Core of a small driven wheel, under a soft tyre.
- Datum: a shoulder on the axle, against which the wheel is pressed.
- Axle end: 2 mm across, knurled, 4.4 mm long. The shoulder is 3 mm across.
- Tyre: moulded TPE, 22 mm outside, 4 mm wide, centred 2.2 mm from the shoulder. Its bore is 16.6 mm when free, with a groove in the middle, 18 mm across and 1.2 mm wide. It is stretched on without glue and must not creep off sideways.
- A bearing case turns with the wheel's carrier, 0.2 mm behind the shoulder.
- Load: 1 N of weight. Torque up to 121 mN·m if this wheel alone is jammed.
- Left and right wheels must not be mixed up on the line.
- 400,000 a year, two per robot.

The hub is fixed to its axle and normally turns clear of the case, so it needs no bearing plastic. ABS is cheap, stiff and moulds accurately.

The rim is 17 mm across, so the tyre is stretched by 0.4 mm and grips. A ridge of 18.4 mm, 1.2 mm wide, fills the tyre's groove and stops it from walking off. The mould's parting line and gate lie on the ridge, where the tyre hides them.

The hub is 4.4 mm wide, the full length of the knurl, while the rim is 4 mm like the tyre. A central web of 1.4 mm joins them. With a rim about 1.2 mm thick, there is no heavy section to sink.

The bore is 1.97 mm. This is a light press, so the knurl bites without straining the hub much; its hold at 121 mN·m is to be tested. Both ends have a lead-in and the two faces are alike, so the same hub goes on either side, either way round.

The part in FreeCAD (millimetres):

```python
"""Wheel hub. Its origin is in its middle, with the axle along z; the axle's shoulder meets either face, at z = -2.2 or 2.2."""

import FreeCAD as App
import Part
from FreeCAD import Vector

LEAD_IN = 0.3
GEAR_WEB = 1.4
HUB_D = 4.6
TYRE_W = 4
WHEEL_RIM_D = 17
WHEEL_RIDGE = (18.4, 1.2)
WHEEL_HUB_W = 4.4
WHEEL_BORE = 1.97


def make_wheel_hub():
    rim, side, (ridge, ridge_w) = WHEEL_RIM_D / 2, TYRE_W / 2, WHEEL_RIDGE
    # From the bore and its lead-in out to the ridge
    half = [(WHEEL_BORE / 2, WHEEL_HUB_W / 2 - LEAD_IN), (WHEEL_BORE / 2 + LEAD_IN, WHEEL_HUB_W / 2),
            (HUB_D / 2 + 0.2, WHEEL_HUB_W / 2), (HUB_D / 2 + 0.3, GEAR_WEB / 2), (rim - 1.3, GEAR_WEB / 2), (rim - 1.2, side), (rim - LEAD_IN, side),
            (rim, side - LEAD_IN), (rim, ridge_w / 2), (ridge / 2, ridge_w / 2)]
    points = [Vector(r, 0, z) for r, z in half + [(r, -z) for r, z in half[::-1]]]
    profile = Part.Face(Part.makePolygon(points + points[:1]))
    return profile.revolve(Vector(0, 0, 0), Vector(0, 0, 1), 360)


result = make_wheel_hub()
Part.show(result)
```
